Please design the upright side wall of a lifting robot's welded chassis. Two stand lengthwise on the 8 mm base plate and stiffen it. We need 1,000 a year. Measure from mid-length and the base's top face.

The base has slots 40.5 x 5.7 mm at ±90 and ±250. A 60 mm square motor passes through the wall, centred at 0 and 50 high, and swings 10 mm up and 7 mm down. A pivot axle's 18 mm spigot is held at 190 along, 38 high. Three cable grommets for 40 mm holes go at -225, -150 and 119, all 80 high. Small electrical units with M4 screws 46 mm apart sit at ±357, 101 high. Cables need tying along the top.

The load bends each wall with up to 450 N m at mid-length. Covers limit it to 120 mm high and 900 long. Dry indoor use.

The motor's opening falls where the wall is bent most, so that section sets the height. I make the wall 116 mm high, 770 long and 5 mm thick, in S355.

The window is 76 x 84 mm, centred 52.5 mm up because the motor rises further than it sinks. It leaves a strip of 10.5 mm below and 21.5 mm above. Those two strips have a second moment of about 357,000 mm⁴, so 450 N m gives 450,000 × 72 / 357,000 = 91 MPa, before counting the shear across the window or any help from the base plate. The window's corners have 12 mm radii.

It's a flat laser-cut piece. Four 40 mm tabs drop 6 mm into the base's slots and place the wall for welding. The same cut makes the grommet holes and six 6 mm holes near the top edge for cable ties. Afterwards the axle's hole is reamed to 18 mm, since a laser's edge is too rough for a close fit, and the four M4 holes are tapped.

CAD program (build123d, mm):

```python
"""Chassis wall, drawn lying flat: x runs along it from mid-length, and y is the height above the base's top face.

The constants place things by their height above the ground; FLOOR, the base's top face, is taken off.
"""

from build123d import *

BASE_Z = 22
BASE_T = 8
FLOOR = BASE_Z + BASE_T
PLATE_T = 5
WALL_L = 770
WALL_TOP = 146
WALL_TABS, TAB_L, TAB_H = (-250, -90, 90, 250), 40, 6
WALL_HOLES, WALL_HOLE_Z, GROMMET_D = (-225, -150, 119), 110, 40
TIE_HOLES, TIE_Z, TIE_D = (70, 185, 290), 137, 6  # for cable ties, to each side of the middle
MOTOR_WINDOW, MOTOR_WINDOW_Z = (76, 84, 12), 82.5  # the wheel motor swings in it
WALL_UNIT, WALL_FEET = (357, 131), [(23, 0), (-23, 0)]  # an electric unit's seat at each end of a wall
PIVOT_X = 190
PIVOT_Z = 68
AXLE_SPIGOT = 18


def about(centres, pattern):
    return [(cx + x, cy + y) for cx, cy in centres for x, y in pattern]


WALL_TAPS = about([(side * WALL_UNIT[0], WALL_UNIT[1] - FLOOR) for side in (-1, 1)], WALL_FEET)

with BuildPart() as wall:
    with BuildSketch() as sketch:
        Rectangle(WALL_L, WALL_TOP - FLOOR, align=(Align.CENTER, Align.MIN))
        fillet(sketch.vertices().group_by(Axis.Y)[-1], 6)
        with Locations(*[(x, 0) for x in WALL_TABS]):
            Rectangle(TAB_L, 2 * TAB_H)
        with Locations((0, MOTOR_WINDOW_Z - FLOOR)):
            RectangleRounded(*MOTOR_WINDOW, mode=Mode.SUBTRACT)
        with Locations(*[(x, WALL_HOLE_Z - FLOOR) for x in WALL_HOLES]):
            Circle(GROMMET_D / 2, mode=Mode.SUBTRACT)
        with Locations(*[(side * x, TIE_Z - FLOOR) for x in TIE_HOLES for side in (1, -1)]):
            Circle(TIE_D / 2, mode=Mode.SUBTRACT)
    extrude(amount=PLATE_T)
    for places, size in ((WALL_TAPS, 4), ([(PIVOT_X, PIVOT_Z - FLOOR)], AXLE_SPIGOT)):
        with Locations(*places):
            Hole(size / 2)

result = wall.part
```
